A steered drive wheel, its traction motor and its steering motor have to form one unit that can be lifted out of a truck. From the steering axis, in mm: the traction motor stands above on an 80 spigot, with four M8 screws on a 90 radius, at the corners of a flange 150 square; the slewing ring hangs below on an 80 spigot, with six M8 threads on a 62 radius, the first on the x axis. The steering motor has a 68 spigot at y = −135 and M6 screws at ±37 round it, and its pinion meshes with the ring. Two welded shelves, their inner edges at y = ±140 (±108 ahead of x = −73, and ±172 within x = ±36, where the pinion passes), offer M10 threads at (−90, ±125) and (76, ±157) and 10 mm dowels at (100, ±160). The wheel pushes up with 7 kN, and with 2.8 kN sideways at the floor, 304 below. Walls stand at y = ±195, a bulkhead at x = −124, and x = 125 is the limit behind. Two M12 × 1 limit switches stand at (±101, −56) and watch the gearbox turn below, and a scanner's 6 mm cable climbs past at (102, 111). Build rate: 200 a year.

Gear mesh matters more here than strength. Both motor seats are therefore bored in one set-up, 135 mm apart, in a laser-cut S355 plate of 240 × 380 × 19 mm. The ring's spigot and the motor's share the 80 mm bore from opposite faces, so they are in line by themselves.

The wheel pushes the plate up, away from the shelves, so the M10 screws hold it, on average 141 mm from the axis. Half the wheel load is 3.5 kN a side, and the sideways force adds 2.8 × 304 / 282 = 3.0 kN. Over the 79 mm between these screws and the ring's, that bends the plate to no more than about 50 MPa beside the steering motor's bore.

The ring's screws lie under the motor's flange, so their heads are sunk 9 mm.

Welded shelves are never exactly in place. One dowel goes into a 10.2 mm hole and the other into a slot across the truck, both countersunk below as a lead-in, and the M10 screws have 13.5 mm holes. The plate also has a notch in its rear edge and two M12 × 1 threads.

The model, in build123d:

```python
"""Drive plate."""

import math
from build123d import *

T19 = 19.05
LEAD_IN = 0.5
CLEAR = {3: 3.4, 4: 4.5, 5: 5.5, 6: 6.6, 8: 9, 10: 11, 12: 13.5}
SIDES = (-1, 1)
DRIVE_X = 233
MODULE = 2
RING_TEETH = 105
PINION_TEETH = 30
PINION_Y = -MODULE * (RING_TEETH + PINION_TEETH) / 2
INNER_SCREWS = [(62, 60 * k) for k in range(6)]
SINK_D, SINK_DEEP = 15, 9
DRIVE_PLATE_L, DRIVE_PLATE_W, MOTOR_PILOT, STEERING_PILOT = 240, 380, 80, 68
PLATE_SCREWS = [(x, s * y) for x, y in ((-90, 125), (76, 157)) for s in SIDES]
PLATE_HOLE = 13.5
PLATE_DOWELS = [(100, s * 160) for s in SIDES]
DOWEL_D = 10
DOWEL_PLAY = 0.2
DOWEL_SLOT = 4
MOTOR_SCREWS = [(90, 45 + 90 * k) for k in range(4)]
STEERING_SCREWS = [(x, y) for x in (-37, 37) for y in (-37, 37)]
STEERING_SWITCHES = [(115, -29), (115, 209)]
SCANNER_CABLE = (335, 111)


def sin(a):
    return math.sin(math.radians(a))


def cos(a):
    return math.cos(math.radians(a))


def tan(a):
    return math.tan(math.radians(a))


def polar(pattern):
    return [(r * cos(a), r * sin(a)) for r, a in pattern]


def outline(*points):
    """A closed sketch through (x, y) or (x, y, corner radius)."""
    corners = []
    for before, point, after in zip(points[-1:] + points, points, points[1:] + points[:1]):
        p, r = Vector(point[:2]), point[2] if len(point) > 2 else 0
        a, b = (Vector(before[:2]) - p).normalized(), (Vector(after[:2]) - p).normalized()
        half = a.get_angle(b) / 2
        corners.append((p + a * (r / tan(half)), p + (a + b).normalized() * (r / sin(half) - r), p + b * (r / tan(half))) if r else (p, None, p))
    with BuildSketch() as sketch:
        with BuildLine():
            for (start, middle, end), (following, _, _) in zip(corners, corners[1:] + corners[:1]):
                if middle is not None:
                    ThreePointArc(start, middle, end)
                if (following - end).length > 1e-6:
                    Line(end, following)
        make_face()
    face = sketch.faces()[0]
    return face if face.normal_at().Z > 0 else -face


def rectangle(x0, x1, y0, y1, r=0):
    return outline((x0, y0, r), (x1, y0, r), (x1, y1, r), (x0, y1, r))


def block(x0, x1, y0, y1, z0, z1, r=0, mode=Mode.ADD):
    extrude(Plane.XY.offset(z0) * rectangle(x0, x1, y0, y1, r), z1 - z0, mode=mode)


def holes(d, points=((0, 0),), plane=Plane.XY):
    with Locations(plane), Locations(*points):
        Hole(d / 2)


def seat(d, t, points=((0, 0),)):
    """Bores through a plate, with a lead-in at its top face."""
    with Locations((0, 0, t)), Locations(*points):
        CounterSinkHole(d / 2, d / 2 + LEAD_IN, counter_sink_angle=90)


DOWN = (0, 0, -1)
REAR = (1, 0, 0)

with BuildPart() as plate:
    block(-DRIVE_PLATE_L / 2, DRIVE_PLATE_L / 2, -DRIVE_PLATE_W / 2, DRIVE_PLATE_W / 2, 0, T19, 12)
    seat(MOTOR_PILOT, T19)
    seat(STEERING_PILOT, T19, [(0, PINION_Y)])
    x, y = SCANNER_CABLE
    block(x - DRIVE_X - 10, DRIVE_PLATE_L, y - 10, y + 10, 0, T19, 10, Mode.SUBTRACT)
    holes(PLATE_HOLE, PLATE_SCREWS)
    with BuildSketch(), Locations(PLATE_DOWELS[1]):
        SlotCenterToCenter(DOWEL_SLOT, DOWEL_D + DOWEL_PLAY, rotation=90)
    extrude(amount=T19, mode=Mode.SUBTRACT)
    with Locations(Plane((0, 0, 0), x_dir=REAR, z_dir=DOWN)), Locations(*PLATE_DOWELS):
        CounterSinkHole((DOWEL_D + DOWEL_PLAY) / 2, DOWEL_D / 2 + 2 * LEAD_IN, counter_sink_angle=90)
    with Locations(Plane.XY.offset(T19)), Locations(*polar(INNER_SCREWS)):
        CounterBoreHole(CLEAR[8] / 2, SINK_D / 2, SINK_DEEP)
    holes(8, polar(MOTOR_SCREWS))
    holes(6, [(x, PINION_Y + y) for x, y in STEERING_SCREWS])
    holes(12, polar(STEERING_SWITCHES))

result = plate.part
```
